The roof over a truck driver rests at the rear on two posts. The right one is stepped, and this is its upper length, above the step.

- It stands on a level steel link plate, 50 mm wide and 25.4 mm thick, whose top is 1,835 mm above the floor. The post's lower length, a 38.1 mm round steel bar, carries the link 85 mm further back, axis to axis. Its foot is bolted to the cab floor, 323 mm above the ground.
- It carries a 6.35 mm roof plate with its underside at 2,413 mm. The roof must come off for repairs, and has a 13.5 mm hole over the post's axis.
- Roof and equipment weigh about 150 kg, shared with the mast and the other post. Allow 10 kN straight down for a falling carton.
- The driver stands beside it, looks past it and holds on to it.
- 150 a year, indoors.

A driver looks past this post and grips it, so it should be slim and round. I take S355 round bar of 38.1 mm, which fills a hand and leaves about 6 mm of the 50 mm link on each side for the weld.

The bar is sawn to 578 mm, the distance between link and roof. The 10 kN allowance gives 9 MPa in compression. The step adds bending: 10 kN at 85 mm is 850 N m, shared between the two lengths. If this one took it all, that would be 157 MPa, or about 165 MPa in all, under half of the bar's yield of 345 MPa. Nothing holds the link sideways, so buckling counts over the whole post, 2,090 mm from cab floor to roof. With hinged ends it comes at about 49 kN, nearly five times the load. A tube would be lighter, but it would need a welded plug for the bolt, and at this length it saves little. In solid bar the top end is simply tapped M12, 27 mm deep. An M12 x 30 bolt through the roof plate then has almost 24 mm of thread, about twice its diameter. The lower end stays plain and is welded to the link.

The model, in CadQuery:

```python
"""Post head."""

import cadquery as cq

PITCH = {4: 0.7, 5: 0.8, 6: 1, 8: 1.25, 10: 1.5, 12: 1.75, 16: 2, 20: 2.5}
GUARD_TOP = 2413
POST_Y = 465
POST_D = 38.1
POST_JOG_X = 1085
POST_JOG_Z = 1835


def tap(point, d, depth):
    """A blind thread, drilled three pitches deeper."""
    core, bottom = round(d - PITCH[d], 1), depth + 3 * PITCH[d]
    return (
        cq.Workplane("XZ", origin=point)
        .polyline([
            (0, 0),
            (d / 2, 0),
            (d / 2, -depth),
            (core / 2, -depth),
            (core / 2, -bottom),
            (0, -(bottom + 0.3 * core)),
        ])
        .close()
        .revolve(360, (0, 0), (0, 1))
    )


def post(x, y, z0, z1):
    bar = cq.Workplane("XY", origin=(x, y, z0)).circle(POST_D / 2).extrude(z1 - z0)
    return bar.cut(tap((x, y, z1), 12, 27))


result = post(POST_JOG_X, POST_Y, POST_JOG_Z, GUARD_TOP)
```
